A sliding rod keeps the upper and lower wire guides of an EDM machine parallel. At its lower end we need a block that pivots on the lower linkage and guides the rod. Origin: the lower pivot; y along its pin, z toward the upper pivot, in millimetres.

- Pivot pin: 8 in diameter, bush 10 x 12, 16 between shoulders less 1.2 for washers, head end at y -13.
- The rod, 16 in diameter, runs in a ball bush 28 x 70 beside the pivot.
- The pivots stand 280 to 827 apart. The rod ends 665 below the upper one, and 30 of it must stay in the bush.
- Another block reaches 76 below the upper pivot. The bush's cover needs 4.1 above our block, and two M4 screws at x ±10, y 8 hold it.
- A round tie rod from +x, 10 in diameter with its eye flattened to 7, reaches a 4 mm pin at z 42 and swings ±36.2°.
- Wet surroundings; 50 a year.

The height of the bush decides this part. At the widest, the rod's end stands 827 - 665 = 162 mm above the lower pivot. I put the bush's top at 198 mm, which keeps 36 mm of rod in it. With the pivots 280 mm apart, the other block comes down to 204 mm, and the cover clears it by 1.9 mm.

The block is milled from stainless 304, 36 x 64 mm in section. Below the bush's seat a 20 mm hole lets the rod through.

The rod's axis lies at y -23, so its surface at -15 passes the pivot screw's head by 2 mm. A lug 14.8 mm thick fits between the washers and holds the pivot's bush.

The tie rod enters a slot 42 mm high, from z 21 to 63. At the block's face it needs 2 x (18 x tan 36.2° + 5 / cos 36.2°) = 39 mm. But the slot's corners are rounded by 3.5 mm, and in a slot of 40 mm they would catch the eye's edges at full swing: these reach 18 x tan 36.2° + 3.57 / cos 36.2° = 17.6 mm from the slot's middle, and that slot is wide enough for them only up to 17.3 mm. At 42 mm it is wide enough up to 18.3 mm, and clears them by 0.7 mm. A 6 mm hole from the side admits its pin.

CAD program (build123d, mm):

```python
"""Lower swing block. Bush seat LM16, long"""

from functools import cache
from itertools import count
from build123d import *

PANEL = 1.9
SNUG = 0.02
WIRE_X = 381
UPPER_Z = 1175
LOWER_Z = 835
MAIN_R = 20
HUB_W = 16
LINK_L = 816
TIE_DROP = 42
TIE_EYE = 7
TIE_PIN = 4
THRUST_WASHER = (8.1, 15, 0.5)
WAVE_FITTED = 0.7
SWING_LUG_Y = (WAVE_FITTED - HUB_W / 2, HUB_W / 2 - THRUST_WASHER[2])
TIE_GAP = TIE_EYE + 0.2
SWING_LUG = 20
SWING_D = 16
SWING_Y = -23
SWING_BLOCK_Y = (-42, 22)
SWING_NECK = 30
BALL_BUSH = (28, 70)
SLEEVE_L = 168
PIVOT_BUSH = (10, 12)
TIE_SLOT = (-9, 21)
PITCH = {3: 0.5, 4: 0.7, 5: 0.8, 6: 1, 8: 1.25, 10: 1.5, 12: 1.75, 16: 2, 20: 2.5}
CAP_HEAD = {3: (5.5, 2.5), 4: (7, 3), 5: (8.5, 4), 6: (10, 5), 8: (13, 6), 10: (16, 8), 12: (18, 10), 16: (24, 14)}  # diameter, key
BUTTON_HEAD = {3: (5.7, 2), 4: (7.6, 2.5), 5: (9.5, 3)}
HEX_HEAD = {8: (13, 5.3), 10: (16, 6.4), 12: (18, 7.5)}  # across flats, height
CAP = "ISO4762"
BUTTON = "ISO7380"
HEX = "ISO4017"
GRUB = "ISO4026"
DOWEL = "ISO2338"
CUT = Mode.SUBTRACT
RIGHT = (1, 0, 0)
BACK = (0, 1, 0)
UP = (0, 0, 1)
ACROSS = {"x": (Plane.YZ, RIGHT), "y": (Plane.XZ, BACK), "z": (Plane.XY, UP)}


def wide(size, middle=0):
    return middle - size / 2, middle + size / 2


def grid(xs, ys, zs):
    """All points with these coordinates; a single number stands for itself."""
    xs, ys, zs = (v if isinstance(v, (tuple, list)) else (v,) for v in (xs, ys, zs))
    return [(x, y, z) for x in xs for y in ys for z in zs]


def mirrored(half):
    """An outline that is symmetric about its second axis, from its half."""
    return half + [(-p[0], *p[1:]) for p in reversed(half)]


def heading(frame, way):
    return [round(v, 6) for v in (frame * Pos(way)).position - frame.position]


def facing(frame, point, out):
    """A frame on a face, with +z out of it."""
    return frame * Location(Plane(point, z_dir=out))


def outline(points):
    """A closed sketch; a third number rounds that corner."""
    with BuildSketch() as sketch:
        Polygon(*[p[:2] for p in points], align=None)
        for radius in sorted({p[2] for p in points if len(p) > 2}):
            fillet([sketch.vertices().sort_by_distance((*p[:2], 0))[0] for p in points if p[2:] == (radius,)], radius)
    return sketch.sketch


def push(axis, sketch, span, mode=Mode.ADD):
    """Extrudes a sketch over a span of an axis. Its coordinates are y, z across x; x, z across y; x, y across z."""
    plane, way = ACROSS[axis]
    extrude(Pos(Vector(way) * min(span)) * (plane * sketch), abs(span[1] - span[0]), dir=way, mode=mode)


def prism(axis, points, span, mode=Mode.ADD):
    push(axis, outline(points), span, mode)


def pads(axis, spans_u, spans_v, span, radius=0, mode=Mode.ADD):
    """A rectangle for each pair of spans, with rounded corners."""
    with BuildSketch() as sketch:
        for u in spans_u:
            for v in spans_v:
                with Locations((sum(u) / 2, sum(v) / 2)):
                    size = abs(u[1] - u[0]), abs(v[1] - v[0])
                    RectangleRounded(*size, radius) if radius else Rectangle(*size)
    push(axis, sketch.sketch, span, mode)


def slab(xs, ys, zs, radius=0, mode=Mode.ADD):
    pads("z", [xs], [ys], zs, radius, mode)


def rounds(axis, diameter, span, centres=((0, 0),), mode=Mode.ADD):
    with BuildSketch() as sketch:
        with Locations(*centres):
            Circle(diameter / 2)
    push(axis, sketch.sketch, span, mode)


def bore(axis, diameter, span, centres=((0, 0),)):
    rounds(axis, diameter, span, centres, CUT)


def hexagon(axis, flats, span, mode=Mode.ADD):
    with BuildSketch() as sketch:
        RegularPolygon(flats / 2, 6, major_radius=False)
    push(axis, sketch.sketch, span, mode)


def turned(axis, profile, mode=Mode.ADD):
    """Revolves a profile of (radius, place along the axis) points."""
    plane, about = {"x": (Plane.YX, Axis.X), "y": (Plane.XY, Axis.Y), "z": (Plane.XZ, Axis.Z)}[axis]
    revolve(plane * outline(profile), about, mode=mode)


def stepped(axis, start, steps, lead_in=0.5):
    """A shaft of (diameter, end) steps, with both ends chamfered."""
    profile = []
    for diameter, end in steps:
        profile += [(diameter / 2, start), (diameter / 2, end)]
        start = end
    (r0, first), *middle, (r1, last) = profile
    turned(axis, [(0, first), (r0 - lead_in, first), (r0, first + lead_in), *middle, (r1, last - lead_in), (r1 - lead_in, last), (0, last)])


@cache
def screw(standard, d, length):
    with BuildPart() as part:
        turned("z", [(0, -length), (d / 2 - 0.4, -length), (d / 2, 0.4 - length), (d / 2, 0), (0, 0)])
        if standard == CAP:
            head, key = CAP_HEAD[d]
            turned("z", [(0, 0), (head / 2, 0), (head / 2, 0.9 * d), (0.45 * head, d), (0, d)])
            hexagon("z", key, (0.45 * d, d), CUT)
        elif standard == BUTTON:
            head, key = BUTTON_HEAD[d]
            turned("z", [(0, 0), (head / 2, 0), (head / 2, 0.15 * d), (0.27 * head, 0.55 * d, 0.4 * d), (0, 0.55 * d)])
            hexagon("z", key, (0.2 * d, d), CUT)
        elif standard == HEX:
            hexagon("z", HEX_HEAD[d][0], (0, HEX_HEAD[d][1]))
        elif standard == GRUB:
            hexagon("z", d / 2, (-0.45 * d, 0), CUT)
    return part.part


@cache
def plain_pin(d, length, lead_in):
    with BuildPart() as part:
        stepped("z", 0, [(d, length)], lead_in)
    return part.part


def copies(name, count, first=1):
    return [f"{name}-{k}" for k in range(first, first + count)]


def put(names, way=UP, travel=100):
    """A step of the assembly."""
    return {"put": [names] if isinstance(names, str) else names, "from": list(way), "travel": travel}


class Screws:
    """Like screws or dowels at the same points of each frame. They come from `out`, pass `grip` before their thread, and lie `sink` deep.
    Those in a pocket leave it by the move `then`."""
    def __init__(self, name, standard, d, length, grip, frames, points, out, sink=0, then=(), pitch=0):
        self.name, self.standard, self.d, self.length, self.grip = name, standard, d, length, grip
        self.frames, self.points, self.out, self.sink, self.then = frames, points, out, sink, then
        self.pitch = pitch or PITCH[d]

    def seats(self, piece=Location()):
        """Where the heads bear, seen from a piece's frame."""
        return [piece.inverse() * facing(frame, point, self.out) for frame in self.frames for point in self.points]

    def placed(self):
        if self.standard == DOWEL:
            return [seat * Pos(0, 0, -self.length) * plain_pin(self.d, self.length, self.d / 10) for seat in self.seats()]
        return [seat * screw(self.standard, self.d, self.length) for seat in self.seats()]

    def names(self, frame=None):
        each = len(self.points)
        return copies(self.name, each * len(self.frames)) if frame is None else copies(self.name, each, frame * each + 1)

    def step(self, frame=None, beyond=1):
        at, travel = self.frames[frame or 0], self.length + self.sink + beyond
        if self.then:
            return {"put": self.names(frame), "path": [heading(at, Vector(self.out) * travel), heading(at, self.then)]}
        return put(self.names(frame), heading(at, self.out), travel)

    def steps(self):
        return [self.step(frame) for frame in range(len(self.frames))]


def cut_holes(holes):
    """Cuts holes of (mouth, diameter, depth) as one feature."""
    add([mouth * Solid.make_cylinder(d / 2, depth, -Plane.XY) for mouth, d, depth in holes if depth], mode=CUT)


def tap(piece, *groups):
    """Threads and dowels' seats, with room for the lead of tap or reamer."""
    cut_holes((seat * Pos(0, 0, -group.grip), group.d - SNUG * (group.standard == DOWEL), group.length - group.grip + 3.5 * group.pitch)
              for group in groups for seat in group.seats(piece))


WHEEL_X = WIRE_X - MAIN_R
PIVOTS = [Pos(WHEEL_X - LINK_L, 0, z) for z in (UPPER_Z, LOWER_Z)]
BUSH_KEEPER = PIVOTS[1] * Pos(0, 0, SWING_NECK + SLEEVE_L)
KEEPER_SCREWS = Screws("Bush keeper screw", BUTTON, 4, 10, PANEL, [BUSH_KEEPER], grid(wide(20), 8, PANEL), UP)


def swing_block(side, length):
    """A block beside the pivot, on a lug, with a slot for the tie rod; side is -1 below the pivot and 1 above it."""
    slab(wide(36), SWING_BLOCK_Y, (side * SWING_NECK, side * (SWING_NECK + length)), 2)
    prism("y", mirrored([(SWING_LUG / 2, side * SWING_NECK), (SWING_LUG / 2, -side * SWING_LUG / 2, 9)]), SWING_LUG_Y)
    pads("x", [wide(TIE_GAP)], [wide(2 * TIE_SLOT[1], side * TIE_DROP)], (TIE_SLOT[0], 18), 3.5, CUT)
    bore("y", PIVOT_BUSH[0], wide(HUB_W))
    bore("y", TIE_PIN - SNUG, (SWING_Y, HUB_W / 2), [(0, side * TIE_DROP)])
    bore("y", TIE_PIN + 2, (HUB_W / 2, SWING_BLOCK_Y[1]), [(0, side * TIE_DROP)])


with BuildPart() as part:
    swing_block(1, SLEEVE_L)
    with Locations((0, SWING_Y, SWING_NECK + SLEEVE_L)):
        CounterBoreHole(SWING_D / 2 + 2, BALL_BUSH[0] / 2, BALL_BUSH[1], SLEEVE_L)
    tap(PIVOTS[1], KEEPER_SCREWS)

result = part.part
```
